A drive tray needs a hand lever that unplugs its drive and draws it home again. Datum: x from the tray's middle, y back from the server's front face, z up from its underside, in mm.

1. It turns on a 2 mm pin along x at y 0, z 12, in a plastic front 16.4 wide whose pocket is 13.4 wide.
2. Opening it moves the tray out by at least 5; closing it pulls the tray fully in.
3. It can work against a steel sill (y 0 to 1, top at z 5) and a floor plate behind (z 4 to 5) with a slot 6 wide from y 2.8 to 11.5. The chassis floor is at z 1.
4. A sprung catch holds its upper end at z 66.7. A torsion spring on the pin, x 2.4 to 6.4, lifts it.
5. It stops near 40° on the front's back wall, y 12, above z 17.
6. Hand force: 40 N, 48 above the pin.
7. At least 130 mm² open for air.
8. Electrically insulating, flame-retardant, 24,000 a year.

Two movements are wanted from one swing, so the lever's foot straddles the sill. In front is a nose, behind it a toe that drops through the floor slot. Swung 40°, the nose pushes the tray out 5.4 mm. Closed, the toe stands 0.15 mm behind the slot's front edge and holds the tray in. A heel on the same rib meets the back wall and ends the swing.

I mould it in PC-ABS V0, parted along its middle. The rib with the toe is 4 mm wide in the 6 mm slot. At 40 N the nose carries up to 40 x 48 / 8.5 = 226 N. At its root, 5.7 mm deep, that would bend a nose 4 mm wide to 226 x 3.8 / 21.7 = 40 MPa. The corner between the nose and the throat over the sill lies on the side in tension: left sharp, it would at least double that to 80 MPa, past the 50 to 60 MPa at which the plastic yields. So it has a 1 mm radius, which the sill's edge clears by 0.3 mm as the lever swings. The radius alone would still leave about 1.5 x 40 = 60 MPa, so the nose and its root are 6 mm wide. They end over the sill, so the slot doesn't limit them. The corner then sees about 1.5 x 226 x 3.8 / 32.5 = 40 MPa. That is still close to what the plastic stands, so I would test it. A root 6 mm thick can also hide voids, so I would saw one of the first mouldings open there.

Twelve openings pass over 150 mm² of air and core out the 6.5 mm thick grip. The pivot boss fills only one side, leaving the other to the spring.

The model, in CadQuery:

```python
"""Tray lever. Its nose and toe straddle the sill: the nose pries the tray out, and the toe draws it home. Open, its heel meets the bezel's back wall."""

from math import cos, radians, sin, tan
import cadquery as cq

BAY_Z = (5, 80.5)
TOE_SLOT, TOE_PLAY, TOE_Z, LEVER_NOSE = (2.8, 11.5), 0.15, 1.6, (-1.3, 2)
TRAY_HALF = 8.2
TRAY_WALL = 1.5
BEZEL_Y = (-3, 12)
LEVER_AT = (0, 12)
PIN_D = 2
LEVER_FACE = -5.5
LEVER_TIP = 66.7
FOOT_Y = -8
LEVER_BACK = 1
LEVER_OPEN = 40
HEEL_STOP = 17
LEVER_VENT, LEVER_GRID = (2.9, 5.1), [(x, 24.5 + 6.6 * j) for x in (-2.2, 2.2) for j in range(6)]
COIL_R = 1.6
COIL_WIRE = 0.5
DRAFT = 0.6


def turned(point, about, angle):
    u, v, a = point[0] - about[0], point[1] - about[1], radians(angle)
    return about[0] + u * cos(a) - v * sin(a), about[1] + u * sin(a) + v * cos(a)


def drafted(half, *points):
    """An outline on the middle plane, extruded both ways with draft and sharp corners."""
    outline = cq.Workplane("YZ").polyline(points).close().val()
    end = outline.offset2D(-half * tan(radians(DRAFT)), "intersection")[0].moved(cq.Location((half, 0, 0)))
    return cq.Workplane(obj=cq.Solid.makeLoft([outline, end], True)).mirror("YZ", union=True)


LEVER_HEEL = [turned((y, HEEL_STOP), LEVER_AT, -LEVER_OPEN) for y in (BEZEL_Y[1], 5)]

seat, skirt, toe, (nose, tip), throat = -COIL_R - COIL_WIRE / 2, FOOT_Y + TRAY_WALL, TOE_SLOT[0] + TOE_PLAY, LEVER_NOSE, BAY_Z[0] + 0.8

handle = drafted(6.3, (LEVER_FACE, 19), (skirt, 16), (seat, 16), (seat, 20.3), (LEVER_BACK, 20.3), (LEVER_BACK, 61), (seat, LEVER_TIP - 3.2),
                 (LEVER_FACE + 1.2, LEVER_TIP), (LEVER_FACE, LEVER_TIP))
foot = drafted(TRAY_HALF, (FOOT_Y, 4), (skirt, 4), (skirt, 15.4), (-4.5, 18.5), (-3.4, 18.5), (-3.4, 20), (LEVER_FACE, 20), (FOOT_Y, 16))
claw = (
    cq.Workplane("YZ")
    .polyline([(skirt - 0.5, 4.5), (nose - 2, tip), (nose, tip), (nose, throat), (toe, throat), (toe, TOE_Z), (toe + 2, TOE_Z), *LEVER_HEEL,
               (LEVER_BACK - 0.5, 21.3), (-4.5, 21.3), (skirt - 0.5, 15.6)])
    .close()
    .extrude(2, both=True)
)
# The nose and its root are wider than the toe: they end over the sill, short of the slot, and below the spring
root = (
    cq.Workplane("YZ")
    .polyline([(skirt - 0.5, 4.5), (nose - 2, tip), (nose, tip), (nose, throat), (1, throat), (1, 8), (skirt - 0.5, 8)])
    .close()
    .extrude(3, both=True)
)
claw = claw.union(root).edges(cq.NearestToPointSelector((0, nose, throat))).fillet(1)  # the corner in tension
boss = cq.Workplane("ZY").center(LEVER_AT[1], LEVER_AT[0]).circle(2.8).extrude(6.3, taper=DRAFT)
pin_hole = cq.Workplane("YZ").center(*LEVER_AT).circle((PIN_D + 0.25) / 2).extrude(TRAY_HALF, both=True)
vents = (
    cq.Workplane("ZX", origin=(0, LEVER_FACE, 0))
    .pushPoints([(z, x) for x, z in LEVER_GRID])
    .rect(LEVER_VENT[1], LEVER_VENT[0])
    .extrude(LEVER_BACK - LEVER_FACE, taper=1)
)

result = handle.union(foot).union(claw).union(boss).cut(pin_hole).cut(vents)
```
